Robot's right arm; in truck form it is the cab's rear side and front wheel arch. x rearward from the front axle, y outward from the centre, z up, in mm. 60,000 a year.

- Shoulder pin, in a barrel 12.8 across: axis x 4, z 57.8, end at y 27.2, with a cup 6.8 wide and 2.2 deep, a 1.7 key slot and a pilot for a 2.2 tapping screw.
- Torso: stops the arm at y 21. Its 4.8 peg at x −10, z 15 reaches y 26.
- A bar's tail reaches y 28.8 at x 4.9–11.9, z 36.8–46.8.
- Cab: side at y 31, door ends at x −7.2, roof at z 73.6.
- Wheel: axis x 0, z 16; hub bore 9.8, y 22.9–31.0; tyre 32 across, y 24.4–36.6; 55 N, at worst at y 35. A child's screw, 6.5 × 9, pitch 2.5, retains it without clamping.
- Window: 12.8 × 18.6 × 1.3, two hooks.
- Fist: 3.9 peg, 4.7 long, along x at y 27, z 16.4.
- No unscrewing cores.

A shell open toward the torso meets most of this: it clears the bar's tail, hides its ribs and draws along y. It is moulded in ABS, with a 1.8 mm outer wall flush with the cab, and one slide for the fist's socket.

The wheel turns on a hollow stub, 9.5 mm at its end and 8.6 mm long. The stub stands 0.2 mm past the hub, so the screw seats on it and leaves the wheel free. With the tyre on its outer edge, the root sees 55 N × 12.4 mm / 64 mm³ = 11 MPa. Straight cores from both ends leave 0.8 of a turn of thread in its 7 mm bore.

At the shoulder a 6.6 mm boss with a 1.6 mm key fills the pin's cup and carries the torque; the screw only holds them together. It is sunk behind the window, which covers it. Chamfers on the edges that pass the cab lead the arm home.

The part in build123d (millimetres):

```python
"""Arm right."""

import functools
import math
from build123d import *

WALL = 1.8
DRAFT = 1.0  # degrees
FINE_DRAFT = 0.6  # degrees, on deep faces and ribs
PLAY = 0.3  # between pieces that pass each other
SMALL_SCREW = dict(d=2.2, length=6.5, head=4.2, high=1.8, pilot=1.7, clear=2.5, sink=4.6)
PITCH = 2.5
SHANK = 9.0
THREAD_BORE = 7.0
RIDGE = [(2.55, -0.48), (3.75, -1.08), (3.75, 0.9), (2.55, 0.3)]  # bears on the flank toward the tip
RIDGE_TURNS, RIDGE_START = 0.8, -SHANK + PITCH
TYRE_R = 16.0
FRONT_FACE = 36.8
STUB_D = 9.5
STUB_END = 5.6
WELL_DEPTH = 14.2
ROOF = 73.6
CAB_HALF = 31.0
DOOR_BACK = -7.2
ROOF_R = 3.0
BEAD_W, BEAD_H = 1.2, 0.45  # frames round the side windows
CORE_HALF = 20.7
CAB_BACK = 14.8
ARM_INNER, FENDER_FACE, FENDER_BLEND, ARM_FOOT = CORE_HALF + PLAY, 34.0, 0.8, 8.3
ARM_PANEL = [(DOOR_BACK + 0.4, 36), (CAB_BACK, 36), (CAB_BACK, ROOF), (DOOR_BACK + 0.4, ROOF)]
WRIST_X = -23.0
WRIST_Y = 27.0
WRIST_Z = 16.4
WRIST_D = 4.0
FENDER_ROOT = [(WRIST_X, ARM_FOOT), (19.6, ARM_FOOT), (19.6, 32, 4), (16.4, 40.4, 3), (-5.8, 40.4, 4), (-17.6, 35.5, 22), (WRIST_X, 30, 1.5)]
FENDER_EDGE = [(-22.3, 8.7), (18.8, 8.7), (18.8, 29.7, 2), (14.8, 36.1, 1), (-4.4, 36.5, 3), (-15.5, 33.2, 20), (-22.3, 27.3, 1)]
FRONT_ARCH = [(-18.3, 0), (16.9, 0), (16.9, 34.6, 17.5), (-18.3, 34.6, 17.5)]
FENDER_HOLLOW = [(-21.5, 10), (0, 10), (0, 27.5), (17.8, 27.5), (17.8, 31.6), (15.2, 38.6), (-5.5, 38.6), (-16.6, 34.0), (-21.5, 29.2)]
PANE_X = 5.2
PANE_Z = 57.8
PANE_W = 13.0
PANE_H = 18.8
PANE_FLOOR = 29.2
PANE_WEB = 2.0
PANE_CATCH = 8.3
PANE_LEG_HALF = 1.75
PANE_LEG_L = 5.5
ARM_LEAD = 0.8
ARM_PEG = (-10, 15)
ARM_PEG_D = 5.0
SHOULDER = (4.0, PANE_Z)
SHOULDER_FACE = PANE_FLOOR - PANE_WEB
SHOULDER_BOSS_D, SHOULDER_BOSS_H, KEY_W = 6.6, 2.2, 1.6
SHOULDER_SCREW_SEAT = SHOULDER_FACE - SHOULDER_BOSS_H + 1.5


def taper(depth, degrees):
    return depth * math.tan(math.radians(degrees))


ADD = Mode.ADD
CUT = Mode.SUBTRACT


def plane(axis, level):
    origin, across, normal = {"X": ((level, 0, 0), (0, 1, 0), (1, 0, 0)), "Y": ((0, level, 0), (1, 0, 0), (0, -1, 0)),
                              "Z": ((0, 0, level), (1, 0, 0), (0, 0, 1))}[axis]
    return Plane(origin, across, normal)


def rect(u0, u1, v0, v1, r=0):
    return [(u0, v0, r), (u1, v0, r), (u1, v1, r), (u0, v1, r)]


def outline(corners, inset=0):
    """The face inside the corners, its sides moved in by inset and its corners rounded."""
    points = [Vector(*c[:2]) for c in corners]
    sense = math.copysign(1, sum(a.cross(b).Z for a, b in zip(points, points[1:] + points[:1])))
    runs = []
    for k, corner in enumerate(corners):
        come, go = (points[k] - points[k - 1]).normalized(), (points[(k + 1) % len(points)] - points[k]).normalized()
        turn = math.atan2(come.cross(go).Z * sense, come.dot(go))
        inward = Vector(0, 0, sense).cross(come + go).normalized()
        tip = points[k] + inward * (inset / math.cos(turn / 2))
        radius = corner[2] - inset * math.copysign(1, turn) if len(corner) > 2 and corner[2] else 0
        reach, sag = radius * math.tan(abs(turn) / 2), math.copysign(radius * (1 / math.cos(turn / 2) - 1), turn)
        runs.append([tip - come * reach, tip + inward * sag, tip + go * reach] if radius > 0.15 else [tip])
    edges = []
    for before, run in zip(runs[-1:] + runs, runs):
        edges += [Edge.make_line(before[-1], run[0])] + ([Edge.make_three_point_arc(*run)] if len(run) > 1 else [])
    return Face(Wire(edges))


def prism(axis, corners, start, end, slope=DRAFT, inset=0, bevel=0, edge=0):
    """An outline extruded along an axis from start to end, narrowing by its draft, with the far edges bevelled or rounded."""
    foot, way = plane(axis, start), (plane(axis, end).origin - plane(axis, start).origin).normalized()
    with BuildPart() as part:
        extrude(foot * outline(corners, inset), abs(end - start), way)
        if slope:
            draft([f for f in part.faces() if abs(f.normal_at().dot(way)) < 0.5], Plane(foot.origin, z_dir=way), slope)
        far = part.faces().sort_by(Axis((0, 0, 0), way))[-1].edges()
        if bevel:
            chamfer(far, bevel)
        if edge:
            fillet(far, edge)
    return part.part


def rod(axis, at, d, start, end, slope=DRAFT, lead=0, mouth=0):
    """A round pin that narrows from start to end; lead chamfers its tip, and mouth flares its root."""
    length, foot = abs(end - start), plane(axis, start)
    tip = d / 2 - taper(length, slope)
    root = [(d / 2 + mouth, 0), (d / 2, mouth)] if mouth else [(d / 2, 0)]
    nose = [(tip, length - lead), (tip - lead, length)] if lead else [(tip, length)]
    with BuildPart() as part:
        revolve(Plane.XZ * outline([(0, 0), *root, *nose, (0, length)]), Axis.Z)
    way = plane(axis, end).origin - foot.origin
    return Plane(foot.from_local_coords(at), foot.x_dir, way.normalized()) * part.part


def both(solid):
    return [solid, solid.mirror(Plane.XZ)]


def pad(*sizes, mode=ADD, twin=False, **options):
    """Adds a drafted extrusion to the part that is being built; twin repeats it on the other side of y = 0."""
    add(both(prism(*sizes, **options)) if twin else prism(*sizes, **options), mode=mode)


def boss(*sizes, mode=ADD, twin=False, **options):
    add(both(rod(*sizes, **options)) if twin else rod(*sizes, **options), mode=mode)


pocket = functools.partial(pad, mode=CUT)
bore = functools.partial(boss, mode=CUT)


def helical(section, turns):
    """A section (radius, height) swept along the play thread's helix, from z = 0 up."""
    path = Wire([Edge.make_helix(PITCH, PITCH * turns, section[0][0])])
    return Solid.sweep(Plane.XZ * outline(section), path, is_frenet=True)


def threaded_bore(seat, top, bottom):
    """The bore for a play screw whose head bears at seat."""
    # Straight cores form only one open turn of thread; its flank bears 13 MPa when the screw is forced with 0.35 N m
    middle = RIDGE_START + PITCH * RIDGE_TURNS / 2
    for end in (top, bottom):
        add(seat * rod("Z", (0, 0), THREAD_BORE, middle, end, -FINE_DRAFT), mode=CUT)
    add(seat * Pos(Z=RIDGE_START) * helical(RIDGE, RIDGE_TURNS))


def wheel_place(x, face, side):
    return Plane((x, side * face, TYRE_R), (0, 0, 1), (0, side, 0)).location


def stub_seat(x, face, side):
    return wheel_place(x, face, side) * Pos(Z=-STUB_END)


def axle_stub(seat):
    root = STUB_END - WELL_DEPTH
    add(seat * rod("Z", (0, 0), STUB_D + 2 * taper(-root, FINE_DRAFT), root - 0.5, 0, FINE_DRAFT, lead=0.25))
    threaded_bore(seat, 0, root - WALL - 0.2)


PANE = rect(PANE_X - PANE_W / 2, PANE_X + PANE_W / 2, PANE_Z - PANE_H / 2, PANE_Z + PANE_H / 2, 1.0)


def arm_rooms():
    """The hollows of the upper arm and of the forearm, open toward the body, and the hole for the torso's peg"""
    wheel_house = prism("Y", FRONT_ARCH, -FENDER_FACE, -ARM_INNER + 1, FINE_DRAFT, -1.6)
    return [prism("Y", ARM_PANEL, -ARM_INNER, -PANE_FLOOR, FINE_DRAFT, WALL - 0.1),
            prism("Y", FENDER_HOLLOW, -ARM_INNER, -CAB_HALF, FINE_DRAFT) - wheel_house,
            rod("Y", ARM_PEG, ARM_PEG_D, -ARM_INNER, WELL_DEPTH - FRONT_FACE, 0, mouth=0.5)]


@functools.cache
def arm_shell():
    with BuildPart() as arm:
        pad("Y", ARM_PANEL, -ARM_INNER, -CAB_HALF, FINE_DRAFT)
        fillet(arm.faces().sort_by(Axis.Y)[0].edges().sort_by(Axis.Z)[-1], ROOF_R)
        fillet([e for e in arm.edges() if e.center().Y < -22 and e.center().Z > 40 and abs(e.tangent_at(0.5).X) < 0.5], 0.7)
        # The edges that pass the cab have a lead-in
        front, root = ARM_PANEL[0][0], ARM_INNER + ARM_LEAD
        pocket("Z", [(front + ARM_LEAD, -ARM_INNER), (front - 1, -ARM_INNER), (front - 1, -root - 1)], 30, ROOF + 1, 0)
        pad("Y", FENDER_ROOT, -root, -ARM_INNER, 45)
        pad("Y", FENDER_ROOT, -root, -CAB_HALF, FINE_DRAFT)
        loft([plane("Y", -CAB_HALF) * outline(FENDER_ROOT, taper(CAB_HALF - root, FINE_DRAFT)), plane("Y", -FENDER_FACE) * outline(FENDER_EDGE)], ruled=True)
        fillet(arm.faces().sort_by(Axis.Y)[0].edges(), FENDER_BLEND)
        pocket("Y", FRONT_ARCH, -FENDER_FACE - 1, WELL_DEPTH - FRONT_FACE, FINE_DRAFT, -0.1)
        add(arm_rooms(), mode=CUT)
        # Framed recess of the pane
        pad("Y", PANE, -CAB_HALF + 0.5, -CAB_HALF - BEAD_H, 0, -BEAD_W, edge=0.3)
        pad("Y", PANE, -PANE_FLOOR - 0.5, -SHOULDER_FACE, 0, -1.5)
        pocket("Y", PANE, -CAB_HALF - 1, -PANE_FLOOR, 0)
        # A slot and a lip for each of the pane's hooks, which are pressed free from inside the arm
        for way in (-1, 1):
            catch = PANE_Z + way * PANE_CATCH
            pad("Y", rect(PANE_X - 3.5, PANE_X + 3.5, catch, catch + way * 1.5), 0.1 - PANE_FLOOR, PANE_LEG_L - PANE_FLOOR, FINE_DRAFT)
            pocket("Y", rect(PANE_X - PANE_LEG_HALF - PLAY, PANE_X + PANE_LEG_HALF + PLAY, catch - way * 1.8, catch + way * 0.03), -PANE_FLOOR, -SHOULDER_FACE, 0)
        # Keyed boss for the shoulder pin, its screw sunk behind the pane
        top = SHOULDER_BOSS_H - SHOULDER_FACE
        boss("Y", SHOULDER, SHOULDER_BOSS_D, -SHOULDER_FACE, top, lead=0.3)
        pad("Y", rect(SHOULDER[0] - KEY_W / 2, SHOULDER[0] + KEY_W / 2, SHOULDER[1] - 4.4, SHOULDER[1] + 4.4), -SHOULDER_FACE, top - 0.4)
        bore("Y", SHOULDER, SMALL_SCREW["sink"], -PANE_FLOOR, -SHOULDER_SCREW_SEAT, 0)
        bore("Y", SHOULDER, SMALL_SCREW["clear"], -PANE_FLOOR, top, 0)
        # Socket of the fist
        pad("Y", rect(WRIST_X + 1, WRIST_X + 4, WRIST_Z - 3.2, WRIST_Z + 3.2), -CAB_HALF - 0.2, 3.2 - WRIST_Y, FINE_DRAFT)
        bore("X", (-WRIST_Y, WRIST_Z), WRIST_D, WRIST_X, WRIST_X + 6, 0, mouth=0.2)
    return arm.part


with BuildPart() as arm:
    add(mirror(arm_shell(), Plane.XZ, mode=Mode.PRIVATE))
    axle_stub(stub_seat(0, FRONT_FACE, 1))

result = arm.part
```
